This is the hinge-side rail of a storage bench lid that two adults sit on. Measured from its middle, three cross members join its inner edge at 0 and ±622 with tenons 25 wide, 8 thick and 22 long, at mid-thickness. Their shoulders are 50 mm in from the rear face of the box. Three hinge leaves, 1.5 thick, lie flat on the underside at 0 and ±484; each has 3.5 × 16 screws at 0 and ±24 from its own middle, 9 mm in from the rear face. Two battens are screwed up from below at ±312.5, 15 mm from the inner edge, with 15 mm of thread left for the rail. The wall beneath is 18 thick and 1,268 long, and the lid should cover it. Sitters press the rail towards that wall with up to 800 N. Open air, 6,000 a year.

The outermost tenons decide the length. At 1,300 the rail covers the wall with 16 mm over at each end and keeps 15.4 mm of wood beyond the last mortise, so the end doesn't split out. The section is 50 × 18 in oiled acacia, with every edge rounded to 2 mm because people sit on it.

The three mortises are 25.2 × 8.2 and 23 deep, with round ends from the router. They stop well short of the hinge screws on the other side of the rail.

All screws enter from below, which leaves the seat unbroken. The hinge pilots are 2.5 mm and 14.5 deep: the 16 mm screw less the leaf. The batten pilots are 15 deep. At least 3 mm of wood stays above every hole. The battens' ends take most of the sitters' weight to the wall, which also lies 0.5 mm below the rail's outer part and catches it if it bends.

The model, in CadQuery:

```python
"""Lid rear rail."""

import cadquery as cq

LENGTH = 1300
EASE = 2  # radius on the long edges of all wood
FRAME_W, FRAME_T = 50, 18  # rails, uprights, stiles and lid members
FIT = 0.2  # room for glue
TENON_L, TENON_W, TENON_T = 22, 25, 8  # round-edged, so that it fills its mortise
TENON_SET = 3  # at a frame's corner the tenon is set inward, for 15 of wood beyond the mortise
MORTISE_L, MORTISE_DEPTH = TENON_W + FIT, TENON_L + 1
FIELD = (LENGTH - 3 * FRAME_W) / 2
FIELD_X = (FIELD + FRAME_W) / 2
MEMBER_X = (LENGTH - FRAME_W) / 2
LID_MORTISE_X = (TENON_SET - MEMBER_X, 0, MEMBER_X - TENON_SET)
LAP_SCREW_IN = 15
LID_BATTEN_X = (-FIELD_X, FIELD_X)
PILOT = 2.5
PILOT_DEPTH = 15
SHORT_SCREW = 16
HINGE_X = (-484, 0, 484)
HINGE_T = 1.5
HINGE_HOLE_X = (-24, 0, 24)
LID_HINGE_Y = (FRAME_T - FRAME_W) / 2  # the same holes, from the lid rail's middle
HINGE_SCREW_X = [x + dx for x in HINGE_X for dx in HINGE_HOLE_X]


def mortises(places):
    return (
        cq.Workplane("XZ", origin=(0, FRAME_W / 2, 0))
        .pushPoints([(x, 0) for x in places])
        .slot2D(MORTISE_L, TENON_T + FIT)
        .extrude(MORTISE_DEPTH)
    )


def pilots(places, y, depth):
    """Pilot holes going up from the underside."""
    return (
        cq.Workplane("XY", origin=(0, 0, -FRAME_T / 2))
        .pushPoints([(x, y) for x in places])
        .circle(PILOT / 2)
        .extrude(depth)
    )


def make_lid_front_rail():
    return (
        cq.Workplane("XY")
        .box(LENGTH, FRAME_W, FRAME_T)
        .edges()
        .fillet(EASE)
        .cut(mortises(LID_MORTISE_X))
        .cut(pilots(LID_BATTEN_X, FRAME_W / 2 - LAP_SCREW_IN, PILOT_DEPTH))
    )


result = make_lid_front_rail().cut(
    pilots(HINGE_SCREW_X, LID_HINGE_Y, SHORT_SCREW - HINGE_T)
)
```
